End wall of a sanding head's hood, carrying a drum bearing, handle and wheel. Datum: drum axis; y rearward, z up; mm.

- Hood inside: walls y ±122, roof z 107, 45° slopes; front edge z 5, rear z −58.
- Hood's M4 screws, 6 from its end: front z 17; rear z −16, −42; roof y ±36; slopes 17 from each fold.
- Bearing housing, from inside: 50 spigot, four M5 on a 74 circle, 30° off horizontal; 100 N.
- Handle: M8 at y ±62, z 46; 200 N, 62 out.
- Wheel arm: M6 at y 115, z 31 and 8. Its 13 mm axle screw head, at z −79, must stop after rising 20.
- Flap strips leave endways under the drum; their 9.6 wide feet start 32.7 below the axis. A cover shuts this opening: M4 at y ±25, z −38.
- 30 a year.

This plate gives a thin hood its shape and takes the bearing, handle and wheel loads. It is 12 mm 6061-T6: an M4 thread in the middle of its edge keeps 4 mm of metal on each side, and 10 mm of thread suits aluminium.

The outline is laser-cut to the hood's inside, with 4 mm corners. The 50 mm bearing seat is then bored, with a 0.5 mm chamfer on the inner face where the housing enters. Wheel and cover screws get threads right through; handle and housing screws get clearance holes.

The bottom edge falls from the hood's front edge to z −47 under the drum, and on to z −58 near y 100. From the stretch at −47 a 36 mm notch rises to z −30, 2.7 mm above the strips' feet and 13 mm clear on each side. Between notch and bearing seat 5 mm remain.

At the rear the edge steps up to z −52.5. The axle screw's head, 6.5 mm in radius, meets it when the wheel has risen exactly 20 mm.

CAD program (CadQuery, mm):

```python
"""Idle plate, drawn flat: x here is the brief's y, y here is its z, and z runs outward from the plate's inner face. Origin on the drum's axis."""

import math
import cadquery as cq

HOOD_T = 2
HOOD_TOP, HOOD_FLAT, HOOD_SIDE, FRONT_EDGE, REAR_EDGE = 109, 57, 124, 5, -58
RIDGE = HOOD_TOP - (HOOD_SIDE - HOOD_FLAT)
HOOD_LINE = [(-HOOD_SIDE, FRONT_EDGE), (-HOOD_SIDE, RIDGE), (-HOOD_FLAT, HOOD_TOP), (HOOD_FLAT, HOOD_TOP), (HOOD_SIDE, RIDGE), (HOOD_SIDE, REAR_EDGE)]
SLOPE = math.dist(*HOOD_LINE[1:3])
PLATE_T, PLATE_R = 12, 4
BELLY = -47
PLATE_BELLY = [(100, REAR_EDGE), (55, BELLY), (-30, BELLY), (-76, -25)]
SLOPE_SCREW, TOP_SCREW = 17, 21  # from the folds
FRONT_SEAT = (0, 12)
SIDE_SEATS = [FRONT_SEAT, (1, SLOPE_SCREW), (1, SLOPE - SLOPE_SCREW), (3, SLOPE_SCREW), (3, SLOPE - SLOPE_SCREW), (4, 58), (4, 84)]
TOP_SEATS = [(2, TOP_SCREW), (2, 2 * HOOD_FLAT - TOP_SCREW)]
EDGE_THREAD = 10
GATE_W, GATE_TOP = 36, -30  # the strips slide out through this notch in the idle plate
GATE_SCREWS = [(-25, -38), (25, -38)]
HOUSING_NOSE = 50
HOUSING_PCD = 74
HANDLE_Y = 62
HANDLE_Z = 46
WHEEL_Y = 115
WHEEL_Z = -79
ARM_BOLTS = (31, 8)
ARM_UP = 20
AXLE_HEAD = 13
ARM_STOP = WHEEL_Z + ARM_UP + AXLE_HEAD / 2  # the axle screw's head meets the end plate here
THREAD = {3: (0.5, 2.5, 3.4), 4: (0.7, 3.3, 4.5), 5: (0.8, 4.2, 5.5), 6: (1, 5, 6.6), 8: (1.25, 6.8, 9)}
CLEAR = {d: sizes[2] for d, sizes in THREAD.items()}
EDGE = 0.5


def polar(radius, degrees, centre=(0, 0)):
    return centre[0] + radius * math.cos(math.radians(degrees)), centre[1] + radius * math.sin(math.radians(degrees))


def circle_of(pcd, count=4, start=45):
    return [polar(pcd / 2, start + 360 * k / count) for k in range(count)]


def inset(line, depth):
    """The line that runs at that depth on the right hand of a line."""
    normals = [cq.Vector(b[1] - a[1], a[0] - b[0]).normalized() for a, b in zip(line, line[1:])]
    shifts = [(a + b) * (depth / (1 + a.dot(b))) for a, b in zip(normals[:1] + normals, normals + normals[-1:])]
    return [(p[0] + s.x, p[1] + s.y) for p, s in zip(line, shifts)]


def drilled_depth(d, thread):
    return thread + 3 * THREAD[d][0]


def tapped_hole(d, thread):
    """A tapped hole with the drill's point, as a solid that runs down from the origin."""
    drill, depth = THREAD[d][1], drilled_depth(d, thread)
    return (
        cq.Workplane("XZ")
        .polyline([(0, 0), (d / 2, 0), (d / 2, -thread), (drill / 2, -thread), (drill / 2, -depth), (0, -depth - 0.3 * drill)])
        .close()
        .revolve(360, (0, 0), (0, 1))
        .val()
    )


def housing_screws():
    return circle_of(HOUSING_PCD, 2, 30) + circle_of(HOUSING_PCD, 2, 150)


def edge_hole(index, along):
    """Where a screw of the hood enters an end plate, z outward."""
    start, end = cq.Vector(*HOOD_LINE[index]), cq.Vector(*HOOD_LINE[index + 1])
    way = (end - start).normalized()
    out = cq.Vector(-way.y, way.x, 0)
    origin = start + way * along - out * HOOD_T + cq.Vector(0, 0, PLATE_T / 2)
    return cq.Location(cq.Plane(origin=origin, xDir=(0, 0, 1), normal=out))


seats = SIDE_SEATS + TOP_SEATS

roof = inset(HOOD_LINE, HOOD_T)
step = [(roof[-1][0], ARM_STOP), (WHEEL_Y - AXLE_HEAD / 2 - 2, ARM_STOP)]
gate = [(GATE_W / 2, BELLY), (GATE_W / 2, GATE_TOP), (-GATE_W / 2, GATE_TOP), (-GATE_W / 2, BELLY)]

plate = (
    cq.Workplane("XY")
    .polyline(roof[:-1] + step + PLATE_BELLY[:2] + gate + PLATE_BELLY[2:])
    .close()
    .extrude(PLATE_T)
    .edges("|Z")
    .fillet(PLATE_R)
    .faces(">Z")
    .workplane(origin=(0, 0, 0))
    .hole(HOUSING_NOSE)
    .faces("<Z")
    .edges(cq.selectors.RadiusNthSelector(-1))
    .chamfer(EDGE)
)
plate = (
    plate.faces(">Z")
    .workplane(origin=(0, 0, 0))
    .pushPoints(housing_screws())
    .hole(CLEAR[5])
    .pushPoints([(-HANDLE_Y, HANDLE_Z), (HANDLE_Y, HANDLE_Z)])
    .hole(CLEAR[8])
    .pushPoints([(WHEEL_Y, z) for z in ARM_BOLTS])
    .hole(6)
    .pushPoints(GATE_SCREWS)
    .hole(4)
)

edge_thread = tapped_hole(4, EDGE_THREAD)
for seat in seats:
    plate = plate.cut(cq.Workplane(obj=edge_thread.moved(edge_hole(*seat))))

result = plate
```
